A small box of motor speed controllers on a flying robot needs a cover that lets heat out and keeps soldered leads from being tugged; 20 are made a year. Measured from the middle of the box's front face at its rim (y back, z up), the box is 34.8 mm wide and 29 long with 1.2 mm walls, and has 2.2 mm holes in both sides at y 5 and 24, z -3. Leads cross sills at z -8.6: over each side two motor leads' bundles 2.4 mm high at y 14.5 and 18 and a foot motor's, 1.9 mm high, at y 11, in windows from y 8.5 to 20.5, and single leads of 1.8 and 2 mm and a thermistor's pair of wires, 0.6 mm high, over the front, in a window 12 mm wide. A connector 16 mm wide lies 0.2 mm under the rim from y 25 back.

Heat and loose leads are the two jobs. The lid is printed in ABS with its top face on the bed, so everything else grows upward from a flat 1.2 mm plate.

Three 14 x 2 mm slots let warm air out. A tongue reaches down into each side window and stops 2.1 mm above the sill, which pinches the motor leads' bundles by 0.3. At 2.4 mm, the bundles' own height, it would only touch them, and a pull would reach the solder. A turn of thin tape goes round each bundle so that its cores can't spread. The foot motor's lead, 1.9 mm high, would still lie loose under 2.1, so from y 8.8 to 12.6 each side tongue has a step that stops 1.6 mm above the sill and pinches this lead by 0.3 too. The front tongue leaves 1.5 mm, which pinches the 1.8 mm leads by 0.3 and the 2 mm lead by 0.5; a pinch of 0.1 would be no more than a print varies by. The thermistor's pair would lie loose there, so it is wound with tape to 1.8 mm where it crosses the sill.

A 1.2 mm plate can't hold a thread, so four blocks hang inside the walls with 0.1 mm of clearance. They are 5.8 mm deep, and screws through the box's sides get 4.7 mm of thread in them. The blocks stay 10.3 mm from the middle, clear of the connector.

The part in CadQuery (millimetres):

```python
"""Box lid, in its place on the box: y back, z up. The middle of the box's front face at its rim is at (0, 39, 36.4)."""

import cadquery as cq

PILOT = 1.6
LEAD_IN = 0.3
PLAY = 0.3  # between faces that move past each other
BREAK = 0.8  # radius of outside corners
PELVIS_HALF = 17.4
PELVIS_TOP = 20.8
BOX_Y, BOX_TOP, BOX_WALL, BOX_FLOOR = (39, 68), 36.4, 1.2, 2
BOX_LID_SCREWS = [(s, y) for s in (1, -1) for y in (44, 63)]  # side and y
ESC = (29, 25, 1.6)
ESC_POST = 2.2
ESC_PARTS = (15, 23, 1.2)
ESC_TOP = PELVIS_TOP + BOX_FLOOR + ESC_POST + ESC[2] + ESC_PARTS[2]
BOX_WINDOW_Y, FRONT_WINDOW_HALF = (47.5, 59.5), 6  # open above, so that the leads are laid in
MOTOR_GRIP, FOOT_GRIP, FEED_GRIP, TONGUE_Y = 2.1, 1.6, 1.5, 51.6  # gaps between the sills and the side tongues, their steps and the front tongue, and where the steps end
BOX_VENT, BOX_VENT_Y = (14, 2), (51, 55, 59)  # in floor and lid


def both(half):
    return (-half, half)


def block(x, y, z):
    return cq.Workplane("XY", origin=(sum(x) / 2, sum(y) / 2, sum(z) / 2)).box(
        abs(x[1] - x[0]), abs(y[1] - y[0]), abs(z[1] - z[0])
    )


def make_box_lid():
    inner = PELVIS_HALF - BOX_WALL - 0.1
    lid = block(both(PELVIS_HALF), BOX_Y, (BOX_TOP, BOX_TOP + BOX_WALL)).edges("|Z").fillet(BREAK)
    for s, y in BOX_LID_SCREWS:
        lid = lid.union(block((s * inner, s * (inner - 5.8)), (y - 2.5, y + 2.5), (BOX_TOP - 5.5, BOX_TOP)))
    for s in (1, -1):
        tongue_x = (s * (PELVIS_HALF - BOX_WALL - 0.6), s * PELVIS_HALF)
        lid = lid.union(block(tongue_x, (TONGUE_Y, BOX_WINDOW_Y[1] - PLAY), (ESC_TOP + MOTOR_GRIP, BOX_TOP)))
        # the step for the foot motor's thinner lead
        lid = lid.union(block(tongue_x, (BOX_WINDOW_Y[0] + PLAY, TONGUE_Y), (ESC_TOP + FOOT_GRIP, BOX_TOP)))
    lid = lid.union(
        block(both(FRONT_WINDOW_HALF - PLAY), (BOX_Y[0], BOX_Y[0] + BOX_WALL + 0.6), (ESC_TOP + FEED_GRIP, BOX_TOP))
    )

    vents = (
        cq.Workplane("XY", origin=(0, 0, BOX_TOP))
        .pushPoints([(0, y) for y in BOX_VENT_Y])
        .rect(*BOX_VENT)
        .extrude(BOX_WALL)
    )
    lid = lid.cut(vents)

    # pilot holes with a lead-in
    depth = 6 + 0.8 - (BOX_WALL + 0.1)
    for s in (1, -1):
        face = cq.Plane(origin=(s * inner, 0, BOX_TOP - 3), xDir=(0, 1, 0), normal=(s, 0, 0))
        lid = (
            cq.Workplane(face)
            .add(lid.val())
            .pushPoints([(s * 0 + y, 0) for side, y in BOX_LID_SCREWS if side == s])
            .cskHole(PILOT, PILOT + 2 * LEAD_IN, 90, depth)
        )
    return lid


result = make_box_lid()
```
